The head and table of a packing machine, about 540 N, rise 140 mm on two columns. You are designing the fixed outer column; heights are from its foot.

A 35 x 75 mm tube slides inside it. The tube's lower end is at 45 mm when lowered and at 185 mm when raised. A gas spring inside the tube bears 280 N, so the column mainly guides and clamps.

On the outer side, M8 clamp knobs press on the sliding tube at 201 and 331 mm, and an M5 screw holds the cabinet's end at 25 mm. On the inner side, an M8 stop screw at 225 mm runs in the tube's slot.

The column stands on a steel foot that supports it from its outer face to 14 mm inboard of its axis. The lift frame's beam comes down to 419 mm. The machine is wiped down often. Quantity: 1600 a year.

The column has to guide a 35 x 75 mm tube with little rock. A 40 x 80 x 2 mm tube has a 36 x 76 mm bore, which leaves 1 mm of play each way. It is 415 mm long, 4 mm short of the lowered beam. At full height 415 - 185 = 230 mm still overlap, so the tube can rock 1/230, or 0.25°, until the knobs are tightened.

S235 tube is sawn, drilled and welded to the foot. A 2 mm wall would hold only 1.6 turns of M8. The two clamp points and the stop screw therefore have 13 mm holes, which take the spigots of welded bosses with a longer thread.

The lower knob meets the sliding tube 16 mm above its end even when raised, and the two knobs, 130 mm apart, hold it against rocking. The cabinet's screw gets a clinch nut in a 6.4 mm hole. At 25 mm up, the nut stays below the sliding tube at all times.

CAD program (build123d, mm):

```python
"""Column."""

from build123d import *

CLINCH = {3: (4.2, 6.3, 1.5), 4: (5.4, 7.9, 2), 5: (6.4, 8.7, 2), 6: (8.7, 11, 4)}  # hole, body, height
FOOT_Z = 115
FOOT_H = 40
BASE_Z = FOOT_Z + FOOT_H
BOSS_SEAT = 13
COLUMN_W = 40
COLUMN_D = 80
COLUMN_WALL = 2
COLUMN_TOP = 570
CLAMP_Z = (356, 486)
CHANNEL_SCREW_Z = 180
LIFT_STOP_Z = 380


def side(x):
    """Sketches in y and z, seen from the right."""
    return Plane.YZ.offset(x)


def level(z):
    return Plane.XY.offset(z)


def outline(plane, points):
    """A closed outline through (u, v), or (u, v, corner radius)."""
    with BuildSketch(plane) as sketch:
        Polygon(*[p[:2] for p in points], align=None)
        for p in points:
            if len(p) > 2:
                fillet(sketch.vertices().sort_by_distance((*p[:2], 0))[0], p[2])
    return sketch.sketch


def window(plane, u0, u1, v0, v1, r=0):
    return outline(plane, [(u, v, r) if r else (u, v) for u, v in ((u0, v0), (u1, v0), (u1, v1), (u0, v1))])


def circles(plane, spots, d):
    with BuildSketch(plane) as sketch:
        with Locations(*spots):
            Circle(d / 2)
    return sketch.sketch


def cut(sketch, depth):
    """Cuts into the face that the sketch lies on."""
    extrude(sketch, amount=-depth, mode=Mode.SUBTRACT)


def drill(plane, spots, d, depth):
    cut(circles(plane, spots, d), depth)


def box_tube(plane, w, h, wall, length):
    extrude(window(plane, -w / 2, w / 2, -h / 2, h / 2, 2 * wall), amount=length)
    cut(window(plane, wall - w / 2, w / 2 - wall, wall - h / 2, h / 2 - wall, wall), -length)


with BuildPart() as part:
    box_tube(level(0), COLUMN_W, COLUMN_D, COLUMN_WALL, COLUMN_TOP - BASE_Z)
    drill(side(COLUMN_W / 2), [(0, z - BASE_Z) for z in CLAMP_Z], BOSS_SEAT, COLUMN_WALL)
    drill(side(COLUMN_W / 2), [(0, CHANNEL_SCREW_Z - BASE_Z)], CLINCH[5][0], COLUMN_WALL)
    drill(side(-COLUMN_W / 2), [(0, LIFT_STOP_Z - BASE_Z)], BOSS_SEAT, -COLUMN_WALL)

result = part.part
```
